- Carries the highest tooth loads of a small gearbox: takes 4:1 from one pinion and drives the output wheel at 25:7.
- Turns on a fixed 2 mm steel pin, resting on the gear below (height 0). Both partners turn on an axis 11.25 mm away.
- Driver: acetal pinion, 9 teeth, module 0.5, 20 degrees, shift +0.4, tip 5.8 mm, full teeth to height 3.25.
- Output wheel: acetal, 25 teeth, module 0.7, 25 degrees, shift -0.13, tip 18.8 mm, heights 3.05 to 6.35, slid on from above.
- A motor pinion passes under the wheel and reaches height 0.95.
- The case wall is at 6.7; leave 0.2 of end play.
- At a jam: 90 mN m, with 33 N on the output teeth. Normal running is a fifth of that, at up to 266 rpm.
- 300,000 a year, greased.

Between the motor pinion at 0.95 and the output wheel at 3.05 there is 2.1 mm for a 36-tooth wheel. With running clearances of 0.3 and 0.5 mm, the face is 1.3 mm. At a jam it carries 90 / 9 = 10 N, and the 7-tooth pinion above it carries 33 N.

Those two places settle the material. Root stress is estimated at 68 MPa in the wheel and 62 MPa in the pinion, still to be tested. Plain acetal yields near 65 MPa; glass-filled PA6 bears about 100. It also runs against acetal on both sides.

A 4 mm hub lifts the wheel 1.25 mm off the gear below. The pinion ends at height 6.5, with a 0.3 mm taper that lets the output wheel slide on. Its roots are full arcs, 0.67 mm from the 2.08 mm bore.

The gear is injection moulded through three gates in wells under the wheel, so the fibres run outward along the teeth.

CAD program (CadQuery, mm):

```python
"""Second compound gear. The wheel's underside is on z = 0, which is the brief's height 1.25; the pinion points to +z.
SECOND_LEVEL, CROWN_TOP and FRONT_FLOOR are measured from the seam of the case, 1.7 below height 0. The crown is the gear below."""

import math
import cadquery as cq


class Teeth:
    def __init__(self, count, module, pressure_angle, shift, tip_d, foot_d):  # at foot_d the flanks run into a full round root
        self.count, self.module, self.pressure_angle = count, module, pressure_angle
        self.shift, self.tip_d, self.foot_d = shift, tip_d, foot_d


WHEEL = Teeth(36, 0.5, 20, -0.4, 18.8, 17.05)
LAST_PINION = Teeth(7, 0.7, 25, 0.2, 6.45, 4.1)  # coarse, for the 33 N of a stall
BACKLASH = 0.1
TOOTH_LEAD, TOOTH_LEAD_SCALE = 0.3, 0.88  # the pinions' ends taper, so that the wheels slide into mesh
PIN_D = 2
RUNNING_BORE = PIN_D + 0.08
LEAD_IN, CORNER_R = 0.3, 0.4  # at the mouths of fits; in the inside corners of mouldings
END_PLAY = 0.2  # of the output shaft, of the first gear, and of crown and second gear together
HUB_D = 4  # of the crown and the second gear
CROWN_TOP = 1.7
SECOND_LEVEL, SECOND_FACE = 2.95, 1.3  # it clears the motor pinion by 0.3 and the output wheel by 0.5
GATES, GATE_R, WELL_D, WELL_DEPTH = 3, 4.2, 2, 0.3  # the thin wheels' gates lie in wells
CASE_T = 18.8
FRONT_WALL = 1
HALF_T = CASE_T / 2
FRONT_FLOOR = HALF_T - FRONT_WALL


def polar(radius, angle):
    return radius * math.cos(angle), radius * math.sin(angle)


def base_radius(teeth):
    return teeth.module * teeth.count / 2 * math.cos(math.radians(teeth.pressure_angle))


def flank_angle(teeth, radius):
    """The pressure angle at this radius. Inside the base circle the flank is radial."""
    return math.acos(min(1, base_radius(teeth) / radius))


def half_tooth_angle(teeth, radius):
    """Half the angle that an involute tooth takes up at this radius."""
    alpha, local = math.radians(teeth.pressure_angle), flank_angle(teeth, radius)
    thickness = teeth.module * (math.pi / 2 + 2 * teeth.shift * math.tan(alpha)) - BACKLASH / 2
    return thickness / (teeth.module * teeth.count) + (math.tan(alpha) - alpha) - (math.tan(local) - local)


def root_radius(teeth):
    """The bottom of the arc that joins two flanks at a tangent."""
    foot_r = teeth.foot_d / 2
    gap = math.pi / teeth.count - half_tooth_angle(teeth, foot_r)
    lean = gap + flank_angle(teeth, foot_r)
    return foot_r * (math.cos(gap) - math.sin(gap) * (1 - math.sin(lean)) / math.cos(lean))


def toothed(teeth, gap_at=None):
    """A spur gear's outline. One tooth points along +x, or else a gap points at the angle given."""
    base_r, foot_r, tip_r = base_radius(teeth), teeth.foot_d / 2, teeth.tip_d / 2
    start_r = max(base_r, foot_r)
    radii = [start_r + (tip_r - start_r) * (k / 4) ** 1.5 for k in range(5)]
    flank = [(r, half_tooth_angle(teeth, r)) for r in radii]
    foot, step = flank[0][1], 2 * math.pi / teeth.count
    first = 0 if gap_at is None else math.radians(gap_at) + step / 2
    outline = cq.Workplane("XY").moveTo(*polar(foot_r, first - foot))
    for at in (first + k * step for k in range(teeth.count)):
        if foot_r < base_r:
            outline = outline.lineTo(*polar(base_r, at - foot))
        outline = (
            outline.spline([polar(r, at - half) for r, half in flank[1:]], includeCurrent=True)
            .threePointArc(polar(tip_r, at), polar(tip_r, at + flank[-1][1]))
            .spline([polar(r, at + half) for r, half in flank[-2::-1]], includeCurrent=True)
        )
        if foot_r < base_r:
            outline = outline.lineTo(*polar(foot_r, at + foot))
        outline = outline.threePointArc(polar(root_radius(teeth), at + step / 2), polar(foot_r, at + step - foot))
    return outline.close()


def pinion_on_wheel(teeth, height):
    """A compound gear's pinion, with its free end tapered."""
    outline = toothed(teeth)
    wire = outline.val()
    start = wire.translate(cq.Vector(0, 0, height - TOOTH_LEAD))
    end = wire.scale(TOOTH_LEAD_SCALE).translate(cq.Vector(0, 0, height))
    taper = cq.Solid.makeLoft([start, end], True)
    return outline.extrude(height - TOOTH_LEAD).union(cq.Workplane(obj=taper))


def gate_wells():
    """The rooms of the dimples in which the pin gates tear off."""
    well = cq.Solid.makeCone(WELL_D / 2 + WELL_DEPTH, WELL_D / 2, WELL_DEPTH)
    return cq.Workplane("XY").polarArray(GATE_R, 0, 360, GATES).eachpoint(lambda loc: well.moved(loc))


hub, height = SECOND_LEVEL - CROWN_TOP, FRONT_FLOOR - END_PLAY - SECOND_LEVEL
hub_corner = cq.selectors.BoxSelector((-HUB_D, -HUB_D, -0.1), (HUB_D, HUB_D, 0.1), boundingbox=True)

gear = (
    toothed(WHEEL, gap_at=0)
    .extrude(SECOND_FACE)
    .union(cq.Workplane("XY").circle(HUB_D / 2).extrude(-hub))
    .edges(hub_corner)
    .fillet(CORNER_R)
    .union(pinion_on_wheel(LAST_PINION, height))
    .cut(gate_wells())
)
gear = gear.faces("<Z").workplane(origin=(0, 0, 0)).hole(RUNNING_BORE)
gear = gear.faces("<Z").edges(cq.selectors.RadiusNthSelector(0)).chamfer(LEAD_IN)

result = gear
```
